Between upper arm and forearm sits a short link with the elbow servo inside. Please design its rear half; the front half meets it at y 0. The elbow's axis is x, through the datum; z points up the arm, y rearward.

The servo's case fills x ±17, y ±14.25, z −11.25 to 35.25. Its horn and idler are 20.5 across, with faces at x ±19. Its rear has M2.5 threads at x ±6, z 8 and 32. A hub 32 mm in diameter comes down from above as far as z 42, with an M3 thread in its rear at z 47. The upper arm's shell ends at z 56.

The forearm's cheeks have their inner faces at x ±21.5 and a radius of 26, and swing forward by 130°. At horn and idler they have pads, 23.5 across, that reach in to x ±19. A wall joins the cheeks at the rear; with the arm straight its inner face is at y 24 and its top at z 7. A flat lead, 1.8 thick, and its plug run down behind the servo. The servo stalls at 4.1 N m, and this link passes that on to the hub. Sixty a year.

The link must be narrow between the cheeks and still grip a hub, in a shape with hollows on every side. I sinter it in PA12 and paint the outside.

Beside the servo the tongue is 37 mm wide over both faces. That leaves walls of 1.4 mm at the case and 3 mm of air to each cheek, but only 0.5 mm to the cheeks' pads at horn and idler, so the tongue can't grow wider there. Elsewhere the wall is 2.2. The tongue's radius is 22.5 mm, which gives 6 mm behind the servo for the lead and its plug, and leaves 1.5 mm to the forearm's rear wall.

Above, a collar with 3 mm of wall fits round the hub and ends at z 55, 1 mm short of the upper arm. It grips 13 mm of the hub, so 4.1 N m becomes about 470 N at each end of the grip. One M3 screw holds the collar and two M2.5 screws the servo, all with sunk heads. The halves need no screws to each other, because servo and hub tie them together.

The model, in FreeCAD:

```python
"""Elbow rear."""

import math

import FreeCAD as App
import Part
from FreeCAD import Vector

X, Y, Z = Vector(1, 0, 0), Vector(0, 1, 0), Vector(0, 0, 1)
CLEAR = {2.5: 2.9, 3: 3.4}
ELBOW_SHUT = 130
SERVO_WIDTH, SERVO_HORN = 28.5, 20.5  # bus servo of XM430 size
SERVO_ALONG, SERVO_ACROSS = (8, 32), 12
SERVO_SCREW = 2.5
WALL = 2.2
UPPER_ARM = 160
HUB_D = 32
HUB_SCREW_AT = 31
TWIST_HORN = 82
TWIST_GAP = 104
ELBOW_ROWS = [(TWIST_GAP + 1 - UPPER_ARM, -29, 29, -29, 31, 2.3), (-42, -31, 31, -29, 30, 2.7), (-14, -31, 31, -27, 27, 3.4)]
TONGUE_HALF = 18.5
TONGUE_R = 22.5
CHEEK_R = 26
CROOK = 30.5


def rod(d, length, way, point):
    return Part.makeCylinder(d / 2, length, Vector(*point), way)


def running(steps):
    """The running total of the steps, from 0."""
    run = [0]
    for s in steps:
        run.append(run[-1] + s)
    return run


def place(run, s):
    """Index of the last total that is not above s."""
    return sum(r <= s for r in run) - 1


def graded(rows, start):
    """Rows (along, u0, u1, v0, v1, fullness) on smooth curves through the given ones; they lie closer at the start, which is rounded with that radius."""
    rates = [[(q - p) / (b[0] - a[0]) for p, q in zip(a, b)] for a, b in zip(rows, rows[1:])]
    slopes = [rates[0]]
    for a, b in zip(rates, rates[1:]):
        slopes.append([2 * p * q / (p + q) if p * q > 0 else 0 for p, q in zip(a, b)])
    slopes.append(rates[-1])

    def row(x, less=0.0):
        k = min(max(place([r[0] for r in rows], x), 0), len(rows) - 2)
        h = rows[k + 1][0] - rows[k][0]
        t = (x - rows[k][0]) / h
        r = [(1 + 2 * t) * (1 - t) ** 2 * a + t * (1 - t) ** 2 * h * p + t * t * (3 - 2 * t) * b + t * t * (t - 1) * h * q
             for a, b, p, q in zip(rows[k], rows[k + 1], slopes[k], slopes[k + 1])]
        return (x, r[1] + less, r[2] - less, r[3] + less, r[4] - less, r[5])

    first, last = rows[0][0] + start, rows[-1][0]
    fine = [first + (last - first) * k / 200 for k in range(201)]
    run = running([(b - a) / min((last - first) / 22, start / 4 + abs(a - first) / 4) for a, b in zip(fine, fine[1:])])
    count = round(run[-1])
    turns = [math.radians(a) for a in range(0, 90, 15)]
    rounded = [row(first - start * math.cos(a), start * (1 - math.sin(a))) for a in turns]
    return rounded + [row(fine[min(place(run, run[-1] * k / count + 1e-9), 200)]) for k in range(count + 1)]


def ring(x, u0, u1, v0, v1, n, count):
    """Points at even steps round one section. n: 2 is an ellipse, 6 nearly square."""
    mid, points = (v0 + v1) / 2, []
    for side, high in ((1, v1 - mid), (-1, v0 - mid)):
        fine = []
        for k in range(301):
            c = math.cos(k * math.pi / 300)
            s = math.sin(k * math.pi / 300) if 0 < k < 300 else 0
            f = (abs(c) ** n + s ** n) ** (1 / n)
            fine.append(Vector(x, (u0 + u1) / 2 + side * c / f * (u1 - u0) / 2, mid + high * s / f))
        run = running([(b - a).Length for a, b in zip(fine, fine[1:])])
        for k in range(count // 2):
            s = run[-1] * k / (count // 2)
            i = place(run, s)
            points.append(fine[i] + (fine[i + 1] - fine[i]) * ((s - run[i]) / (run[i + 1] - run[i])))
    return points[3 * count // 4:] + points[:3 * count // 4]


def form(rows, under, start, count=28):
    """A smooth solid hanging along -Z, or what lies so far under its skin. start: the edge radius of its closed end."""
    skin = [ring(*r, count) for r in graded(rows, start)]
    rings = []
    for i, points in enumerate(skin):
        moved = []
        for k, p in enumerate(points):
            round_it = (points[(k + 1) % count] - p).normalize() + (p - points[k - 1]).normalize()
            along = Vector()
            for j in (i - 1, i):
                if 0 <= j < len(skin) - 1:
                    along = along + (skin[j + 1][k] - skin[j][k]).normalize()
            out = round_it.cross(along).normalize()
            if i == 0:
                out = Vector(-1, 0, 0)
            elif i == len(skin) - 1:
                out = Vector(0, out.y, out.z) * (1 / (1 - out.x ** 2))
            q = p - out * under
            moved.append(Vector(-q.y, q.z, -q.x))
        curve = Part.BSplineCurve()
        curve.interpolate(Points=moved, PeriodicFlag=True, Parameters=[float(k) for k in range(count + 1)])
        rings.append(Part.Wire([curve.toShape()]))
    return Part.makeLoft(rings, True, False, False, 8)


SCREW_FLOOR = 3


def crook(offset, y):
    """z on the forearm's slope that lies so far off the upper arm's axis when the elbow is shut."""
    shut = math.radians(180 - ELBOW_SHUT)
    return (y * math.cos(shut) - offset) / math.sin(shut)


def forearm_side(less):
    """The forearm from the side: round at the elbow, and scooped where it folds against the upper arm."""
    r, waist = CHEEK_R - less, less - 21
    corners = [(-r, 0), (waist, crook(CROOK + less, waist)), (-50, crook(CROOK + less, -50)), (-50, -140), (40, -140), (40, -24), (r, 0), (-r, 0)]
    side = Part.Face(Part.makePolygon([Vector(-40, y, z) for y, z in corners]))
    return [side.extrude(X * 80).rotated(Vector(), X, -ELBOW_SHUT), rod(2 * r, 80, X, (-40, 0, 0))]


ELBOW_SCREWS = [(k * SERVO_ACROSS / 2, a) for k, a in zip((1, -1), SERVO_ALONG)]
COLLAR_Z, COLLAR_FLOOR = UPPER_ARM - TWIST_HORN - HUB_SCREW_AT, 3.5


def tongue(half, r, top):
    """A plate with a round lower end."""
    flat = 0.01
    bend = flat + (r - flat) * math.sqrt(0.5)

    def at(y, z):
        return Vector(-half, y, z)

    edges = Part.makePolygon([at(-r, -flat), at(-r, top), at(r, top), at(r, -flat)]).Edges
    edges += [
        Part.Arc(at(r, -flat), at(bend, -bend), at(flat, -r)).toShape(),
        Part.LineSegment(at(flat, -r), at(-flat, -r)).toShape(),
        Part.Arc(at(-flat, -r), at(-bend, -bend), at(-r, -flat)).toShape(),
    ]
    return Part.Face(Part.Wire(edges)).extrude(X * (2 * half))


def elbow_body(under):
    half = TONGUE_HALF - min(under, 1.4)
    body = form(ELBOW_ROWS, under, 3)
    # room for the forearm's cheeks
    gap = Part.makeBox(80, 90, 2 * TONGUE_R, Vector(-40, -45, under - TONGUE_R))
    body = body.cut(forearm_side(-1.2 - under) + [gap])
    return body.fuse(tongue(half, TONGUE_R - under, 53 - under))


def elbow():
    """The elbow, with the screw holes of its rear."""
    room = elbow_body(WALL).cut(
        [rod(HUB_D + 6, 20, Z, (0, 0, COLLAR_Z - 5)), rod(9, 20, Y, (0, HUB_D / 2, COLLAR_Z))]
        + [rod(8.5, 20, Y, (x, SERVO_WIDTH / 2, z)) for x, z in ELBOW_SCREWS])
    holes = [
        rod(HUB_D + 0.05, 25, Z, (0, 0, COLLAR_Z - 6)),
        rod(SERVO_HORN + 1.5, 40, X, (-20, 0, 0)),
    ]
    for x, z in ELBOW_SCREWS:
        holes.append(rod(CLEAR[SERVO_SCREW], 20, Y, (x, SERVO_WIDTH / 2, z)))
        holes.append(rod(5.2, 20, Y, (x, SERVO_WIDTH / 2 + SCREW_FLOOR, z)))
    holes.append(rod(CLEAR[3], 20, Y, (0, HUB_D / 2 - 1, COLLAR_Z)))
    holes.append(rod(6.2, 20, Y, (0, HUB_D / 2 + COLLAR_FLOOR, COLLAR_Z)))
    return elbow_body(0).cut(room).cut(holes)


whole = elbow()
rear = Part.makeBox(200, 100, 300, Vector(-100, 0, -200))

result = whole.common(rear).removeSplitter()
Part.show(result)
```
